After assembly each motor rotor is balanced by drilling metal away, and it needs a place at each end where that does no harm. The same piece should hold the stack of rotor sheets together lengthwise.

The shaft seat is 45 h6. The sheets are 101 across, with magnets glued on outside that diameter; drilling must not touch those. At the front there are 6 mm between a shaft collar, 51 across, and the first sheet. The rotor turns at 3000 rpm and nothing may work loose. We need 10,000 a year, at a low price.

A plain steel disc does both jobs. It is 6 thick, to fill the room at the collar, and 98 across, which stays 1.5 inside the sheets' edge and clear of the magnets.

At this number and price it is blanked from C45 strip and tumbled. A punched bore is too rough for a tight fit, so the bore is then turned true to the rim.

A shrink fit needs no screw or key. The bore is 44.94, so the fit is 0.03 to 0.07 tight. Even the loosest pair presses with about 59 MPa and resists more than 5 kN of axial push at a friction of 0.12. The tightest pair brings the bore to about 295 MPa of combined stress, not far under C45's yield of some 340 MPa.

One edge of the bore has a 0.5 chamfer to start it on the shaft.

The model, in CadQuery:

```python
"""Balance ring. The two rings are shrunk on against the rotor sheets."""

import cadquery as cq

LEAD_IN = 0.5
CORE_SEAT_D = 45
RING_D, RING_T, RING_GRIP = 98, 6, 0.06

ring = (
    cq.Workplane("XY")
    .circle(RING_D / 2)
    .circle((CORE_SEAT_D - RING_GRIP) / 2)
    .extrude(RING_T)
    .faces("<Z")
    .edges(cq.selectors.RadiusNthSelector(0))
    .chamfer(LEAD_IN)
)

result = ring
```
